Two steel box tubes form the spine of a service robot, and three of these parts, at different heights, are welded between them to hold them at their distance; that makes 3,000 a year. The tubes leave 90.1 mm where the part goes. From the part's middle, a front and a rear plastic cover meet it at two points 28 mm to each side and 22 mm up, where 3.5 mm screws pass from the rear cover into the front one. At one of the three heights a depth camera sits on the front, with two M3 threads 44 mm apart, level with the middle; nothing may stand out behind there. Cables run up the spine and must be tied to it.

One flat plate can tie the tubes, take the covers' screws and carry the camera. I make all three alike, camera holes included, so that the welder can't mix them up.

It is laser cut from 3 mm mild steel, which welds readily to the tubes. At 89.8 mm wide it drops between them with 0.3 mm to spare, and its 60 mm height gives a long weld on each side and leaves nearly 6 mm of plate above the holes for the covers' screws. Their holes are 4.5 mm and are drilled after welding, because heat would move them. Two more 4.5 mm holes, 37 mm out and 20 mm down, take cable ties.

The camera's screws are countersunk from behind. An M3 head sinks 1.7 mm, which leaves 1.3 mm of plate under it.

The model, in FreeCAD:

```python
"""Crossbar. Ties the uprights and takes the covers' screws; the top one carries the depth camera.

It is drawn lying down: its back is at z = 0, and y points up the spine.
"""

import FreeCAD as App
import Part
from FreeCAD import Vector

SPINE_BOSS_X = 28
WEB_W = 89.8
CROSSBAR_T = 3
CROSSBAR_H = 60
CROSSBAR_BOSS = 22
CAMERA_HOLES = 44
CROSSBAR_TIE = (37, -20)
CLEAR = {3: 3.4, 4: 4.5, 5: 5.5, 6: 6.6}  # ISO 273
SUNK = 2.24  # head of ISO 10642, in diameters


def sunk_hole(d, head, depth):
    """A countersunk hole from z = 0 upward."""
    sink = (head - d) / 2
    cone = Part.makeCone(head / 2, d / 2, sink)
    return cone.fuse(Part.makeCylinder(d / 2, depth - sink, Vector(0, 0, sink)))


def circles(places, d):
    """Round holes through the bar."""
    return [Part.makeCylinder(d / 2, CROSSBAR_T, Vector(x, y, 0)) for x, y in places]


bar = Part.makeBox(WEB_W, CROSSBAR_H, CROSSBAR_T, Vector(-WEB_W / 2, -CROSSBAR_H / 2, 0))
holes = circles([(side * x, y) for x, y in ((SPINE_BOSS_X, CROSSBAR_BOSS), CROSSBAR_TIE) for side in (-1, 1)], CLEAR[4])
for side in (-1, 1):
    holes.append(sunk_hole(CLEAR[3], 3 * SUNK, CROSSBAR_T).translated(Vector(side * CAMERA_HOLES / 2, 0, 0)))

result = bar.cut(holes)
Part.show(result)
```
